Two of these clamp a lobed steel tube to the plates at its ends, in a tool that measures torque through the tube. A loose joint would spoil the reading.

Requirements:
- Thread M28 × 1 on the tube, 8 mm long, starting 0.5 mm beyond the plate's face.
- Clamping force about 11 kN, from 60 N m of tightening.
- The plate's hole has ten lobes, 29 mm at the roots and 35 mm over the tips; the nut must bear on the metal between them.
- At one end it stands 4 mm deep inside a ring of 37 mm bore. At the other it has 9 mm of axial room.
- The spanner comes on from the end.
- Dry or greased surroundings, undone at service.
- 600 a year.

With 37 mm of room and a hole that reaches 35 mm, the outside is set at 36 mm. This covers the lobes and leaves 0.5 mm all round. A hexagon within this circle would be 31 mm across flats and lose most of its seat there, so the rim has four round notches, 5 mm wide and 2 mm deep, for a pin spanner pushed on from the end.

Thickness is 8 mm, which engages 7.5 mm of thread. With half of that length in metal, 11 kN shears the thread at about 33 MPa. The notches ask more of the material: if one spanner pin takes all 60 N m on the 4 mm that stand clear of the ring, it presses with 3.5 kN on 2 × 4 mm, about 440 MPa. Hence tempered 42CrMo4. The nut is turned and threaded from bar, notched, faced to length and blackened.

The part in CadQuery (millimetres):

```python
"""Ring nut."""

import cadquery as cq

NUT_THREAD, NUT_D, NUT_T, NUT_SLOT, NUT_SLOT_DEPTH = 28, 36, 8, 5, 2

slots = (  # for a pin spanner
    cq.Workplane("XY")
    .polarArray((NUT_D + NUT_SLOT) / 2 - NUT_SLOT_DEPTH, 45, 360, 4)
    .circle(NUT_SLOT / 2)
    .extrude(NUT_T)
)

nut = (
    cq.Workplane("XY")
    .circle(NUT_D / 2)
    .circle(NUT_THREAD / 2)
    .extrude(NUT_T)
    .edges(cq.selectors.RadiusNthSelector(-1))
    .chamfer(0.5)
    .edges(cq.selectors.RadiusNthSelector(0))
    .chamfer(0.2)
    .cut(slots)
)

result = nut
```
